Owners of a toy tractor put its own rubber tyres on a motorised chassis. This is the piece between front tyre and hub. Datum: outer face of the hub's disc, on the wheel axis; z outward; mm.

- Hub: disc 39 in diameter; spigot 12 in diameter, 2.5 high; four M3 threads on a 30 circle.
- Tyre: bore 66, bead from z 10.5 to 24.5, opening at 45° to 72 at its outer face. It is glued on.
- The wheel carries 50 N at worst and passes 1.5 N m.
- It should look like a tractor's red wheel with a hub cap.
- Wheels come off for service from the outside.
- Two per tractor, 60 a year.

Sixty a year don't repay a mould, so the rim is printed in red PETG on the face that meets the hub. That face then comes out flat, and everything above it grows without support: the barrel widens from the disc over a cone of 45°, and the outer flange flares at the same angle.

The barrel is 65.9 mm in diameter, 0.05 mm under the tyre's bore all round for glue, with a 2 mm wall. The flange backs the bead, and a 2 mm lip stands outside the tyre.

The disc is 3 mm thick. Its four screws share the torque: 1.5 N m / 15 mm / 4 = 25 N each. Their heads are reached from outside, round the cap.

The cap is 22 mm in diameter with ten small studs. Underneath, a 12.2 mm recess centres the rim on the spigot; its roof is a cone that narrows to a 4 mm hole, so it needs no support.

The model, in CadQuery:

```python
"""Front rim."""

import cadquery as cq

M3_CLEAR = 3.4
PLAY = 0.2  # beside a printed piece that moves or is pushed in
LEAD_IN = 0.4

WIDTH = 44
TRACK = 172
FLANGE = 36  # radius of the rim
MOTOR_FACE = 60  # from the tractor's middle
LUG_PROUD = 0.5
BEAD_FLARE = 3
GLUE_GAP = 0.05
RIM_WALL, RIM_DISC, RIM_LIP, RIM_DISH = 2, 3, 2, 8
CAP_D, CAP_H, CAP_BORE, CAP_STUDS, CAP_STUD_CIRCLE, CAP_STUD_D = 22, 10, 4, 10, 16, 2.5
HUB_FACE = 23
SPIGOT_D = 12
SPIGOT_L = 2.5
RIM_CIRCLE = 30

sidewall = WIDTH / 2 - LUG_PROUD
seat = TRACK / 2 + sidewall - MOTOR_FACE - HUB_FACE
flange, barrel = FLANGE - GLUE_GAP, FLANGE - BEAD_FLARE - GLUE_GAP
inner, top = barrel - RIM_WALL, seat + RIM_LIP

section = [(0, 0), (barrel - RIM_DISH, 0), (barrel, RIM_DISH), (barrel, seat - BEAD_FLARE), (flange, seat), (flange, top), (flange - RIM_WALL, top),
           (inner, top - BEAD_FLARE), (inner, RIM_DISH + 1), (inner - RIM_DISH - 1 + RIM_DISC, RIM_DISC), (0, RIM_DISC)]
dish = (
    cq.Workplane("XZ")
    .polyline(section)
    .close()
    .revolve(360, (0, 0), (0, 1))
    .faces(">Z")
    .edges()
    .fillet(0.8)
)

cap = cq.Workplane("XY").circle(CAP_D / 2).extrude(CAP_H).faces(">Z").edges().chamfer(1)
cap_top = cq.Workplane("XY", origin=(0, 0, CAP_H))
studs = cap_top.polarArray(CAP_STUD_CIRCLE / 2, 0, 360, CAP_STUDS).circle(CAP_STUD_D / 2).extrude(1.5)
cap = cap.union(studs).union(cap_top.circle((CAP_D / 2 - 1) / 2).extrude(2))

# the spigot's socket, with a lead-in and a conical roof
socket_r, socket_h = (SPIGOT_D + PLAY) / 2, SPIGOT_L + 0.5
roof = socket_h + SPIGOT_D / 2 - 1
socket = (
    cq.Workplane("XZ")
    .polyline([(0, 0), (socket_r + LEAD_IN, 0), (socket_r, LEAD_IN), (socket_r, socket_h), (1, roof), (0, roof)])
    .close()
    .revolve(360, (0, 0), (0, 1))
)
cap_bore = cq.Workplane("XY").circle(CAP_BORE / 2).extrude(CAP_H + 2)
rim_screws = cq.Workplane("XY").polarArray(RIM_CIRCLE / 2, 45, 360, 4).circle(M3_CLEAR / 2).extrude(RIM_DISC)

result = dish.union(cap).cut(socket).cut(cap_bore).cut(rim_screws)
```
